A cargo robot's autopilot senses motion, so it must ride isolated from the hull's vibration, together with a small circuit board. This part carries both.

- It stands on four rubber mounts, 15 mm high and 15 mm in diameter, with M4 studs that rise 10 mm. From the datum they stand at x = −76 and 36, y = ±56 mm.
- Autopilot: foot 96 x 44 mm, 4 mm thick, two M4 holes 86 mm apart on its long middle line.
- Board: 100 x 80 mm, holes on 90 x 70 mm, on standoffs with M3 studs 6 mm long.
- Room: x = −130 to 97, y = ±72 mm.
- Everything is fitted from above; nothing may touch the surface 15 mm below.
- Inside a sealed hull, where a little damp can condense. 100 a year.

Board and autopilot lie side by side. End to end they would take 196 mm and hang far out beyond the mounts. Turning the autopilot across puts its 44 mm width beside the board's 100 mm. The board's middle goes to x = −28 and the autopilot's to x = 58, with 14 mm between them. A plate of 170 x 130 mm then holds both.

It is flat 5052-H32, laser-cut, tapped and tumbled. At 4 mm it gives the M4 screws nearly six turns, and it adds about 0.24 kg of steady mass on the rubber. The standoffs' studs come through by 2 mm, well clear of the surface below.

The mounts' studs pass 4.5 mm holes, and 6 mm of thread is left above for a nut. Two of these nuts sit just beyond the ends of the autopilot's foot. Bare 5052 stands the little damp in a sealed hull.

The model, in CadQuery:

```python
"""Control plate."""

import cadquery as cq

WALL = 4
CLEAR = {3: 3.4, 4: 4.5, 5: 5.5, 6: 6.6, 8: 9, 10: 11, 12: 13.5}  # clearance holes
AUTOPILOT = (96, 44, 17, [(-43, 0), (43, 0)], {"bus": (-27, 0, 10), "router": (-9, 0, 10), "left antenna": (9, 0, 9), "right antenna": (27, 0, 9)})
CONTROL_L = 170
CONTROL_W = 130
MOUNTS = [(x, y) for x in (-76, 36) for y in (-56, 56)]
AUTOPILOT_AT = (58, 0, 90)
BOARD_X = -28
BOARD_SCREWS = [(x, y) for x in (-45, 45) for y in (-35, 35)]


def spot(x, y, angle=0, z=0):
    return cq.Location((x, y, z), (0, 0, angle))


def fixings(unit, x, y, angle=0):
    """The fixing holes of a cased unit that stands at x, y."""
    return [
        tuple(round(v, 3) for v in (spot(x, y, angle) * spot(*hole)).toTuple()[0])[:2]
        for hole in unit[3]
    ]


def plate(length, width, thick, corner, *hole_sets):
    """A flat plate with round corners; each set of holes is (diameter, places)."""
    part = (
        cq.Workplane("XY")
        .box(length, width, thick, centered=(True, True, False))
        .edges("|Z")
        .fillet(corner)
    )
    for diameter, places in hole_sets:
        part = (
            part.faces(">Z")
            .workplane(origin=(0, 0, thick))
            .pushPoints(places)
            .hole(diameter)
        )
    return part


AUTOPILOT_HOLES = fixings(AUTOPILOT, *AUTOPILOT_AT)
STANDOFFS = [(BOARD_X + x, y) for x, y in BOARD_SCREWS]

result = plate(CONTROL_L, CONTROL_W, WALL, 6, (CLEAR[4], MOUNTS), (4, AUTOPILOT_HOLES), (3, STANDOFFS))
```
